A hanging bell's tether is 5 mm oval chain, and its stock links are too narrow inside to go round the bell's loop. We need one connecting link that serves both ends.

At the bell it goes round a cast bronze loop whose bar is an oval of 15 x 13 mm. At the other end it passes through the fixed eye of a snap hook, round 9 mm bar with a 26 mm opening. In both places it also passes through the end link of the chain, which is 12 mm wide inside. Neither the loop nor the eye can be opened, so the link must be closed in place.

It must take 300 N end to end without permanent set. It hangs in the rain beside brass-coloured chain and rubs on its neighbours. With two to a bell, we need 600 a year.

The link is bent from 5 mm cold-drawn 23MnB4 wire and brass-plated to match the chain. It measures 42 x 26 mm outside, so the opening is 32 x 16 mm. That passes the 15 mm oval and leaves length for the chain's wire. The ends have an inside radius of 7 mm, so the hook's 9 mm bar seats in them.

It is butted, not welded, because heat beside the finished bell and plated chain would spoil both. It is made with its back spread 50 degrees, hooked in, then squeezed shut in a vice. Only the back bends. The closed butt has a 0.6 mm gap, which the neighbouring wires cannot slip through, and lies 5 mm off the middle of one side.

The butt carries nothing, so the back takes it all: 300 N x 10.5 mm = 3.15 N m. That gives about 300 MPa with curvature, so the wire must yield at 520 MPa or more.

The part in OpenSCAD (millimetres):

```openscad
// Loop link.

$fn = 96;

WIRE = 5;
BUTT_GAP = 0.6;
BUTT_OFF = 5;
LOOP_LINK = [42, 26, 9.5];

// A point of the centre line, with the direction that points out of the loop there.
function station(centre, r, angle) =
    [centre[0] + r * cos(angle), centre[1] + r * sin(angle), angle];

// The stations of one arc, without its first.
function arc(centre, r, from, to, steps = $fn / 2) =
    [for (i = [1 : steps]) station(centre, r, from + (to - from) * i / steps)];

// The centre line, from one side of the butt round to the other.
function link_path(size) =
    let (
        end_r = size[2],
        straight = (size[0] - WIRE) / 2 - end_r,
        half = (size[1] - WIRE) / 2,
        side_r = (pow(straight, 2) + pow(half, 2) - pow(end_r, 2)) / (2 * (half - end_r)),
        side = asin(straight / (side_r - end_r)),
        off = BUTT_OFF / side_r * 180 / PI,
        gap = BUTT_GAP / side_r / 2 * 180 / PI,
        start = off - gap,
        front = [0, side_r - half],
        back = -front
    )
    concat(
        [station(front, side_r, start - 90)],
        arc(front, side_r, start - 90, -side - 90),
        arc([-straight, 0], end_r, -side - 90, side - 270),
        arc(back, side_r, side - 270, -side - 270),
        arc([straight, 0], end_r, -side - 270, side - 450),
        arc(front, side_r, side - 450, off + gap - 450)
    );

// A round wire of diameter d along the path.
module sweep_wire(path, d) {
    n = $fn;
    last = len(path) - 1;

    points = [
        for (p = path, j = [0 : n - 1])
            let (b = 360 * j / n, out = d / 2 * cos(b))
            [p[0] + out * cos(p[2]), p[1] + out * sin(p[2]), d / 2 * sin(b)]
    ];
    sides = [
        for (k = [0 : last - 1], j = [0 : n - 1])
            let (next = (j + 1) % n)
            [k * n + j, (k + 1) * n + j, (k + 1) * n + next, k * n + next]
    ];
    ends = [
        [for (j = [0 : n - 1]) j],
        [for (j = [n - 1 : -1 : 0]) last * n + j]
    ];

    polyhedron(points = points, faces = concat(sides, ends), convexity = 4);
}

size = LOOP_LINK;

sweep_wire(link_path(size), WIRE);
```
